- Carries the pinion of a robot's last axis and lets a fitter take the play out of its mesh with a gear 43 mm away.
- Datum: the sleeve's seat, a shimmed shoulder at the foot of a 28 mm housing bore; heights upward in mm.
- The pinion's shaft runs in two ball bearings, 12 × 24 × 6, at heights 0.5 to 6.5 and 25.5 to 31.5. A spacer 15 across lies between their inner rings.
- The bore's axis lies 0.3 mm beside the pinion's nominal axis, square to the line between the gears.
- Adjustment wanted: at least ±0.2 mm of centre distance.
- An M6 screw with a 90° cone point can come in radially at height 16.
- A hook reaches the top from the side away from the gear. There are 5 mm free above.
- Load: 3.9 N·m peak at a 7 mm pitch radius, which is 557 N round the pinion and about 590 N along the 20° line of pressure. Greased.
- 400 yearly.

Turning a sleeve whose bearing seats are off centre moves the pinion without loosening its bearings. With 0.3 mm of eccentricity, matched to the housing's own 0.3 mm offset, the pinion starts at its nominal place and the centre distance can change by ±0.3 mm.

- The outside is 27.98 mm, so the sleeve turns by hand; the length is 31.5 mm.
- Both bearing seats are 23.99 mm, a light press. They are ground in one holding, since a tilt would spoil the mesh. A 21 mm bore between them leaves a shoulder for each outer ring.
- The thinnest wall is 1.7 mm at a bearing and 1.2 mm under the groove. That suits C45 steel, turned from bar.
- A groove runs all round, so the screw can lock any setting. Its lower flank slopes at 45°. The cone point bears there and wedges the sleeve down on its shim.
- A notch in the top rim, 4 mm wide and 2 mm deep, takes the hook.

The model, in FreeCAD:

```python
"""Eccentric sleeve. z points up; the foot, which is height 0 in the brief, lies at z = -51.5. The outside's axis is x = y = 0, and the gear lies toward +y."""

import FreeCAD as App
import Part
from FreeCAD import Vector

EZ = Vector(0, 0, 1)

LEAD = 0.5  # lead-in chamfer
SLIP = 0.04  # half of it comes off the sleeve's outside
TIGHT = 0.02  # comes off a bore that grips a bearing; half of it for a small one
MITRE_BACK = 20  # from the origin down to the sleeve's top
PINION_BEARING = (12, 24, 6)  # 6901, open, so that grease passes through to the pinion's teeth
PINION_TOP = -51
ECCENTRIC = 0.3
ECCENTRIC_D = 28
ECCENTRIC_FOOT = PINION_TOP - 0.5
LOCK_Z, LOCK_TIP_R, LOCK_FLAT, GROOVE_R, GROOVE_W = -35.5, 12.5, 1.5, 12, 3  # a cone point bears on the groove's lower flank, and so wedges the sleeve down as it locks it
SPACER_L = -MITRE_BACK - PINION_TOP - 2 * PINION_BEARING[2]
ECCENTRIC_R = (ECCENTRIC_D - SLIP / 2) / 2
GROOVE_Z = LOCK_Z - LOCK_FLAT / 2 + LOCK_TIP_R - GROOVE_R  # where the flank of 45 degrees meets the groove's floor
ECCENTRIC_PROFILE = [(0, ECCENTRIC_FOOT), (ECCENTRIC_R - 0.3, ECCENTRIC_FOOT), (ECCENTRIC_R, ECCENTRIC_FOOT + 0.3), (ECCENTRIC_R, GROOVE_Z - ECCENTRIC_R + GROOVE_R), (GROOVE_R, GROOVE_Z),
                     (GROOVE_R, GROOVE_Z + GROOVE_W), (ECCENTRIC_R, GROOVE_Z + GROOVE_W), (ECCENTRIC_R, -MITRE_BACK), (0, -MITRE_BACK)]


def turned(profile, at=Vector(0, 0, 0), way=EZ):
    """The solid of a profile of corners (radius, height along way), about the axis through at."""
    points = [at + Vector(r, 0, h * way.z) for r, h in profile]
    return Part.Face(Part.makePolygon(points + points[:1])).revolve(at, EZ, 360)


def sink_profile(steps, above=0.1):
    """Half the section of a stepped bore."""
    r = steps[0][0] / 2
    profile = [(0, -above), (r + LEAD, -above), (r + LEAD, 0), (r, LEAD)]
    for k, (d, depth) in enumerate(steps):
        if k > 0:
            profile.append((d / 2, steps[k - 1][1]))
        profile.append((d / 2, depth))
    return profile + [(0, steps[-1][1])]


ECCENTRIC_TOP = turned(sink_profile([(PINION_BEARING[1] - TIGHT / 2, PINION_BEARING[2]), (21, SPACER_L + PINION_BEARING[2] + 1)]),
                       Vector(-ECCENTRIC, 0, -MITRE_BACK), -EZ)
ECCENTRIC_BOTTOM = turned(sink_profile([(PINION_BEARING[1] - TIGHT / 2, PINION_TOP + PINION_BEARING[2] - ECCENTRIC_FOOT)]),
                          Vector(-ECCENTRIC, 0, ECCENTRIC_FOOT), EZ)
ECCENTRIC_NOTCH = Part.makeBox(4, 5, 3, Vector(-2, -ECCENTRIC_D / 2 + 1 - 2.5, -MITRE_BACK - 2))  # a hook turns the sleeve here

result = turned(ECCENTRIC_PROFILE).cut(ECCENTRIC_TOP).cut(ECCENTRIC_BOTTOM).cut(ECCENTRIC_NOTCH)
Part.show(result)
```
